To release a plug-in power unit, the user presses a thin spring strip sideways, on its edge. This part makes that edge comfortable to press.

Distances are from the unit's face, out of which the strip stands.

- Strip: steel, 0.8 mm thick and 8 mm wide, ending at 10 mm.
- Each edge of the strip has a barb. It starts at 9 mm, rises to 0.35 mm at 6 mm, and there drops back squarely.
- The strip swings sideways, so keep at least 1.5 mm from the face.
- Free room about the strip's centreline: 6.5 mm to each side, 4.5 mm above and below, and out to 20 mm.
- Thumb force: up to 15 N.
- It goes on by hand, without glue, after the unit's face is fitted, and must not come off in use.
- 4,000 a year.

A soft cap that snaps over the barbs meets all of this in one piece. It is moulded in black TPE, which stretches over the barbs in assembly and off the mould's core in the same way. The undercut is only 0.35 mm a side.

Outside it is 10 × 3.6 mm at the mouth and 12 mm long, so the thumb presses on a rounded side over 3 mm thick instead of a 0.8 mm edge. The mouth sits 2.5 mm from the face. The closed end is rounded, 4 mm on one corner and 1.5 mm on the other, and the outside has 1° of draft.

The slot is 7.5 mm deep. It starts 0.06 mm wider than the strip is thick and narrows by 0.5° a side, so it slips on easily. A pocket behind its mouth takes the barbs, with 0.1 mm of play at their square ends. The pocket is 0.8 mm thick across the whole slot and ends the narrowing 3.4 mm deep, where the slot is just as thick as the strip. So the slot hardly grips, and the barbs alone keep the cap on.

The model, in OpenSCAD:

```openscad
// Thumb cap. Its mouth lies on z = 0, and it closes toward +z.

$fn = 96;

SHEET = 0.8;
THUMB_Y = [14.3, 22.3];
THUMB_TIP = -10;
BARB_X = [-9, -6];
BARB = 0.35;
CAP_X = [-14.5, -2.5];
CAP_W = 10;
CAP_H = 3.6;

length = CAP_X[1] - CAP_X[0];
strip = THUMB_Y[1] - THUMB_Y[0];
eps = 0.01;

// rounded block whose sides lean in by 1 degree
module outline() {
    r = 0.9;
    hull()
        for (x = [-1, 1], y = [-1, 1])
            translate([x * (CAP_H / 2 - r), y * (CAP_W / 2 - r), 0])
                cylinder(h = length, r1 = r, r2 = r - length * tan(1));
}

// side profile in y and z, with its two top corners rounded
module plan() {
    rotate([90, 0, 90])
        linear_extrude(height = 2 * CAP_H, center = true)
            hull() {
                translate([-CAP_W / 2, -eps]) square([CAP_W, 1]);
                translate([-CAP_W / 2 + 4, length - 4]) circle(r = 4);
                translate([CAP_W / 2 - 1.5, length - 1.5]) circle(r = 1.5);
            }
}

// the slot narrows to the strip's thickness, where the pocket takes over
module slot() {
    depth = CAP_X[1] - THUMB_TIP;
    taper = 0.5;
    inner = [SHEET + 0.06, strip + 0.06] - [1, 1] * 2 * depth * tan(taper);
    outer = inner + [1, 1] * 2 * (depth + eps) * tan(taper);
    translate([0, 0, depth])
        mirror([0, 0, 1])
            linear_extrude(height = depth + eps,
                           scale = [outer[0] / inner[0], outer[1] / inner[1]])
                square(inner, center = true);
}

// the barbs snap into this pocket
module barb_pocket() {
    y1 = strip / 2 + BARB;
    z1 = CAP_X[1] - BARB_X[1] - 0.1;
    y2 = strip / 2 - 0.1;
    z2 = CAP_X[1] - BARB_X[0] + 1;
    rotate([90, 0, 90])
        linear_extrude(height = SHEET, center = true)
            polygon([[y1, z1], [y2, z2], [-y2, z2], [-y1, z1]]);
}

difference() {
    intersection() {
        outline();
        plan();
    }
    slot();
    barb_pocket();
}
```
